To focus a compass's reading prism, this part carries the prism's hinge up and down by 3 mm and stays where it is put. Taking the hinge axis at its lowest position as datum, the part runs in a bracket's channel, 8.05 mm wide and 1.8 mm deep, whose floor lies 2.2 mm toward the compass and whose top edge is 3.4 mm below; a fixed screw with a 2.6 mm shoulder stands in the channel 8.1 mm below the axis, and a spring washer under its head presses on the part. The prism's housing turns on a 2 mm coiled pin, 14 mm long, with a lug 5.9 mm wide, and in use its underside must rest 2.1 mm above the axis.

Guide, hinge and stop must stay in line, so I make them one piece, milled from C360 brass and blackened against glare.

The stem is 8 mm wide and 1.8 mm thick, filling the channel with 0.05 mm of side play. Its slot is 2.8 mm wide and 5.8 mm long. Pushed down, the block above the stem stands on the bracket; pulled up, the slot's lower end meets the screw after 3 mm. Both ends therefore have a solid stop.

Two knuckles of 2 mm radius, with a 6 mm gap for the lug, grip the ends of the spring pin in reamed 2 mm holes. The whole is 15 mm wide, so the pin stays inside.

Beside the knuckles a square shoulder reaches 3 mm toward the compass and stands 2.1 mm above the axis. The housing lands on it, which fixes the prism's angle over the scale.

The model, in CadQuery:

```python
"""Prism slide."""

import cadquery as cq

PLAY = 0.1
GUIDE_W = 2.8
KNUCKLE_R = 2
PIN_D = 2
FLANGE_Z = 11
FLAT_Y = 25
MOUNT_W = 15
PRISM_Y = -31.8
PRISM_Z = 14.4
FOCUS = 3
BRACKET_T = 6.4
WEB_T = 4.6
STEM_W = 8
STEM_Z = 1
FOCUS_SCREW_Z = 6.3
HEEL = 3
EYE_BOTTOM = 2.1
LUG_W = 6
KNUCKLE_ROOM = KNUCKLE_R + 2 * PLAY
STEM_FRONT, STEM_BACK = -FLAT_Y - BRACKET_T - PRISM_Y, -FLAT_Y - WEB_T - PRISM_Y


def span(x0, x1, y0, y1):
    """The corners of a rectangle."""
    return [(x0, y0), (x1, y0), (x1, y1), (x0, y1)]


# the square shoulder stops the prism over the card
shoulder = (
    cq.Workplane("YZ")
    .polyline(span(0, HEEL, FLANGE_Z - PRISM_Z, EYE_BOTTOM))
    .close()
    .extrude(MOUNT_W / 2, both=True)
)
pin = cq.Workplane("YZ").circle(PIN_D / 2).extrude(MOUNT_W / 2, both=True)

stem = (
    cq.Workplane("XZ")
    .workplane(offset=-STEM_BACK)
    .polyline(span(-STEM_W / 2, STEM_W / 2, STEM_Z - PRISM_Z, FLANGE_Z - PRISM_Z))
    .close()
    .pushPoints([(0, FOCUS_SCREW_Z - PRISM_Z - FOCUS / 2 + PLAY)])
    .slot2D(FOCUS + GUIDE_W, GUIDE_W, 90)
    .extrude(STEM_BACK - STEM_FRONT)
)

slide = (
    cq.Workplane("YZ")
    .circle(KNUCKLE_R)
    .extrude(MOUNT_W / 2, both=True)
    .union(shoulder)
    .cut(pin)
    .cut(cq.Workplane("XY").box(LUG_W, MOUNT_W, 2 * KNUCKLE_ROOM))
    .union(stem)
)

result = slide
```
